A trolley's column and its loop handle need a joining piece. The column is a channel open at the rear, leaning forward 7.4 degrees, with 3 mm walls; inside it is 58 mm wide at the front, widens by 2 degrees on each side toward the rear, and is 47 mm deep. It ends 720 mm above the floor and is free inside down to 638. Two M5 × 35 bolts with cap nuts on the column's front pass at height 691, 20 mm each side of the middle. The loop's front face leans back 9 degrees and, at height 840, lies 29 mm behind the column's front top edge. Four 4.8 × 16 screws come through its 4.5 mm wall from the rear, 14 mm each side, at heights 830 and 860. A cable hanger leaves a gap 74 mm wide up to height 875. Users pull the loop back with 80 N at height 1,025. Outdoor use; 20,000 a year.

I carry the bending through a long plug instead of the bolts alone: 80 mm of spigot inside the column, with 0.1 mm of clearance to each wall. At its mouth the pull gives 80 N × 305 mm, or 24 Nm, and about 9 MPa in the 3 mm channel section. The column has no wall behind the spigot, so the bolts hold it in while its foot presses forward on the column's front wall: at most 80 N × 385 mm / 51 mm, or 600 N, between the two, which is little for M5.

The bolts run through 10.5 mm posts, so tightening them clamps the column's front wall against the posts and does not crush the hollow. Above the joint the outside continues the column's line, then curves back to meet the loop, where a sloping flat and four screw bosses take the handle.

Glass-filled polypropylene is moulded with the rear open, so one core forms the whole inside. Three bays of crossed ribs, up to 39 mm deep, keep the open section from twisting.

The model, in CadQuery:

```python
"""Neck. z is the height above the floor and y runs to the rear; the column's front top edge lies at y = -17."""

import math
import cadquery as cq

HEAVY = 3
FINE = 0.6
SIDES = (1, -1)
FAR = 600  # length of trimming cuts
BIG = (4.8, 16, 3.8, 5.3, 10)
LEAN = 0.13
COLUMN_TOP = 720
COLUMN_Y = -17
COLUMN_HALF = 32
COLUMN_DEPTH = 50
COLUMN_BOLT = (20, 691)
NECK_BAYS = [(643, 680, 42), (702, 756, 42), (756, 810, 40)]
NECK_ROWS = [(750, -21), (785, -24), (820, -20), (845, -14), (872, -6)]  # z, y of the front
NECK_SHOULDER, NECK_SEAM = 817, 12  # under the loop handle; the step in its sides, from the rear
SPIGOT_FOOT, NECK_SCREWS = 640, [(14, 830), (14, 860)]
LOOP_AT = 840
LOOP_Y = 12
LOOP_LEAN = 0.16


def tan(degrees):
    return math.tan(math.radians(degrees))


def both(half):
    """A symmetric outline from its right half."""
    return [*half, *((-p[0], *p[1:]) for p in reversed(half))]


def pairs(*points):
    return [(side * p[0], *p[1:]) for p in points for side in SIDES]


def outline(points, level=0, inset=0, lean=0):
    """The wire along a counterclockwise outline, drawn in by inset; its level rises by lean for each mm of y."""
    flat = [cq.Vector(p[0], p[1], 0) for p in points]
    place = lambda p: cq.Vector(p.x, p.y, level + lean * p.y)
    corners = []
    for k, p in enumerate(flat):
        come, go = (p - flat[k - 1]).normalized(), (flat[(k + 1) % len(flat)] - p).normalized()
        bend = math.atan2(come.cross(go).z, come.dot(go))
        left = cq.Vector(-come.y - go.y, come.x + go.x, 0).normalized()
        p = p + left * (inset / math.cos(bend / 2))
        r = max(points[k][2] - inset, 0.4) if len(points[k]) > 2 else 0
        reach = r * math.tan(abs(bend) / 2)
        corners.append((p - come * reach, p + left * (r / math.cos(bend / 2) - r), p + go * reach))
    edges = []
    for (start, middle, end), after in zip(corners, corners[1:] + corners[:1]):
        if (end - start).Length > 1e-6:
            edges.append(cq.Edge.makeThreePointArc(place(start), place(middle), place(end)))
        edges.append(cq.Edge.makeLine(place(end), place(after[0])))
    return cq.Wire.assembleEdges(edges)


def boss(at, d, a, b, draft=FINE):
    """A round boss or core pin of diameter d along y, from level a, that narrows toward b."""
    length = abs(b - a)
    return cq.Solid.makeCone(
        d / 2, d / 2 - length * tan(draft), length, cq.Vector(at[0], a, at[1]), cq.Vector(0, math.copysign(1, b - a), 0)
    )


def cut(body, *tools):
    return cq.Workplane(obj=body.val().cut(*tools).clean())


def along(line, u):
    """The height of a line of points at u."""
    (u0, v0), (u1, v1) = next(pair for pair in zip(line, line[1:]) if u <= pair[1][0])
    return v0 + (v1 - v0) * (u - u0) / (u1 - u0)


def web(a, b, thick, start, end, lean=0):
    """A straight rib from one point (x, z) to another that thins from level start to level end."""
    span = math.hypot(b[0] - a[0], b[1] - a[1])
    ux, uz = (b[0] - a[0]) / span, (b[1] - a[1]) / span

    def ring(level, inset):
        half = thick / 2 - inset
        corners = []
        for s, t in ((inset, -half), (span - inset, -half), (span - inset, half), (inset, half)):
            x, z = a[0] + s * ux - t * uz, a[1] + s * uz + t * ux
            corners.append(cq.Vector(x, level + lean * z, z))
        return corners

    foot, top = ring(start, 0), ring(end, abs(end - start) * tan(FINE))
    sides = [[foot[k - 1], foot[k], top[k], top[k - 1]] for k in range(4)]
    faces = [cq.Face.makeFromWires(cq.Wire.makePolygon(corners, close=True)) for corners in (foot, *sides, top)]
    return cq.Solid.makeSolid(cq.Shell.makeShell(faces))


def column_front(z):
    return COLUMN_Y + LEAN * (COLUMN_TOP - z)


def neck_front(z):
    return column_front(z) if z < COLUMN_TOP else along([(COLUMN_TOP, COLUMN_Y), *NECK_ROWS], z)


def channel(z, front, inset=0, tilt=0, depth=COLUMN_DEPTH, shift=0, seam=False, flare=2):
    """The section of column and neck, drawn in by shift for the spigot. With an inset it runs out at the rear."""
    rear = front + depth + shift + (inset + 9 if inset else 0)
    flank = lambda y, out=0: (COLUMN_HALF + (y - front) * tan(flare) + out, y)
    edge = [flank(rear - NECK_SEAM), flank(rear - NECK_SEAM + 0.8, 0.8), flank(rear, 0.6)] if seam else [flank(rear)]
    return outline(both([(COLUMN_HALF, front, 8), *edge]), z - tilt * front, inset + shift, tilt)


def crossed_ribs(bays, front):
    """Diagonals, which keep an open channel from twisting."""
    level = lambda z: front(z) + LEAN * z
    return [
        web((-side * COLUMN_HALF, low), (side * COLUMN_HALF, high), 2.6, level(low) - 10, level((low + high) / 2) + depth, -LEAN)
        for low, high, depth in bays
        for side in SIDES
    ]


def loop_front(z):
    return LOOP_Y + LOOP_LEAN * (z - LOOP_AT)


def neck_body(inset=0):
    slope = tan(FINE)
    rows = [
        (COLUMN_TOP + inset, COLUMN_Y - LEAN * inset, -slope),
        *((z, y, 0) for z, y in NECK_ROWS[:-1]),
        (NECK_ROWS[-1][0] - inset, NECK_ROWS[-1][1], slope),
    ]
    neck = cq.Solid.makeLoft(
        [channel(z, y, inset, tilt, COLUMN_DEPTH + max(z - 785, 0) / 6, seam=not inset) for z, y, tilt in rows]
    )
    spigot = cq.Solid.makeLoft(
        [
            channel(z, column_front(z), inset, -slope, COLUMN_DEPTH - 3, HEAVY + 0.1)
            for z in (SPIGOT_FOOT + inset, COLUMN_TOP + inset + 1)
        ],
        True,
    )
    return cq.Workplane(obj=neck).union(cq.Workplane(obj=spigot))


def make_neck():
    nut_face = column_front(COLUMN_BOLT[1]) - 1
    room = cut(
        neck_body(HEAVY),
        *(boss(at, BIG[4], 25, -30, -FINE) for at in pairs(*NECK_SCREWS)),
        *(boss(at, 10.5, nut_face + 29.5, nut_face, -FINE) for at in pairs(COLUMN_BOLT)),
        *crossed_ribs(NECK_BAYS, neck_front),
    )
    shoulder = (
        cq.Workplane("YZ")
        .polyline([(loop_front(NECK_SHOULDER), NECK_SHOULDER), (FAR, NECK_SHOULDER - 12), (FAR, 900), (loop_front(900), 900)])
        .close()
        .extrude(FAR, both=True)
    )
    return cut(
        cut(neck_body(), room.val()),
        shoulder.val(),
        *(boss(at, BIG[2] + 0.3, 20, along(NECK_ROWS, at[1]) + HEAVY) for at in pairs(*NECK_SCREWS)),
        *(boss(at, 5.4, -14, 30, -FINE) for at in pairs(COLUMN_BOLT)),
    )


result = make_neck()
```
